Two cross walls close off the battery and control bays in the middle of a 30 t cart. Each ties the girders together and holds up the deck's joint. Twenty a year. Positions are (sideways from centre line, height above floor).

- Side skirts: inner faces at ±1,490.5. Floor plate: top at 79.5. Deck underside: 681.
- Side girders fill the upper corners, from ±1,388.9 outward and 528.6 up.
- Main girders: 152.4 wide at ±450, underside at 325.4, corner radius 19.
- A 50.8 cable tube passes at (0, 580).
- A pivot pin with 120 washers is fitted through (0, 190).
- Cable grommets for 100 holes: (±250, 195) and (-1,425, 430).
- A fan with a 114 bore at (200, 605), M4 screws 105 apart in a square. The opposite wall needs its outlet.
- The side bays need airing.
- Load: 74 kN from a block on the deck.

One flat plate does all of this, so it is cut in S355 with every larger opening in the same run; only the M4 holes are drilled and tapped afterwards. Both walls share one pattern, and the fan's hole in the second is the outlet.

The main girders drop into notches from above, 1.5 wider on each side. The weld bridges that gap, and the notch's 16 corner radius stays clear of the girder's 19.

Two 260 holes at ±1,130 air the side bays. They leave 341 of the height, so the block's 74 kN gives 74,000 / (341 x 9.53) = 23 MPa in shear. Plate of 9.53 is ample.

The pin's hole is 130, to pass its washers. The tube's hole is 51.8 and set 0.5 high, so the tube lies on its lower edge while it is welded.

The part in OpenSCAD (millimetres):

```openscad
// Bay web.

$fn = 192;

SKIN = 9.53;
PLATE = 19.05;
WIDTH = 3000;
HEIGHT = 700;
INNER_X = WIDTH / 2 - SKIN;
UNDER_DECK = HEIGHT - PLATE;
RELEASE_AT = [-430, 430];
RELEASE_CABLE_DEEP = 70;
GIRDER_X = 450;
GIRDER_W = 152.4;
GIRDER_H = 355.6;
BEAM_W = 101.6;
BEAM_H = 152.4;
GIRDER_Z = UNDER_DECK - GIRDER_H;
BEAM_Z = UNDER_DECK - BEAM_H;
BEAM_X = INNER_X - BEAM_W;
NOTCH_GAP = 1.5;
NOTCH_R = 16;
BELLY_Z = 70;
FLOOR_Z = BELLY_Z + SKIN;
CONDUIT_Z = 580;
CONDUIT_D = 50.8;
GROMMET_HOLE = 100;
RELEASE_HOLE_X = WIDTH / 2 - RELEASE_CABLE_DEEP - 5;
FAN_AT = [200, 605];
FAN_BORE = 114;
FAN_PITCH = 105;
REDUCER_Z = 195;
TERMINAL_X = 250;
PIVOT_Z = 190;
BOTH = [1, -1];

function mirrored(half) =
    concat(half, [for (i = [len(half) - 1 : -1 : 0]) [-half[i].x, half[i].y]]);

function beside(centre, step) = [for (s = BOTH) [centre.x + s * step, centre.y]];

module holes(diameter, places) {
    for (p = places)
        translate(p) circle(d = diameter);
}

// A cross web, notched from above for the main girders, with a hole on whose floor the conduit lies.
module web_outline(lower_half) {
    outer = GIRDER_X + GIRDER_W / 2 + NOTCH_GAP;
    inner = GIRDER_X - GIRDER_W / 2 - NOTCH_GAP;
    notch = [[outer, UNDER_DECK], [outer, GIRDER_Z], [inner, GIRDER_Z], [inner, UNDER_DECK]];
    difference() {
        // rounds the inner corners only
        offset(r = -NOTCH_R) offset(delta = NOTCH_R)
            polygon(mirrored(concat(lower_half, [[BEAM_X, UNDER_DECK]], notch)));
        holes(CONDUIT_D + 1, [[0, CONDUIT_Z + 0.5]]);
    }
}

GROMMETS = concat(beside([0, REDUCER_Z], TERMINAL_X), [[-RELEASE_HOLE_X, RELEASE_AT.y]]);
FAN_SCREWS = [for (u = BOTH, v = BOTH) FAN_AT + [u, v] * FAN_PITCH / 2];

module web() {
    linear_extrude(height = SKIN)
        difference() {
            web_outline([[INNER_X, FLOOR_Z], [INNER_X, BEAM_Z], [BEAM_X, BEAM_Z]]);
            holes(130, [[0, PIVOT_Z]]);  // the pivot pin goes in through here
            holes(GROMMET_HOLE, GROMMETS);
            holes(260, beside([0, 340], 1130));  // airs the bays
            holes(FAN_BORE, [FAN_AT]);
            holes(4, FAN_SCREWS);  // M4 for the fan; the other web's hole is its outlet
        }
}

web();
```
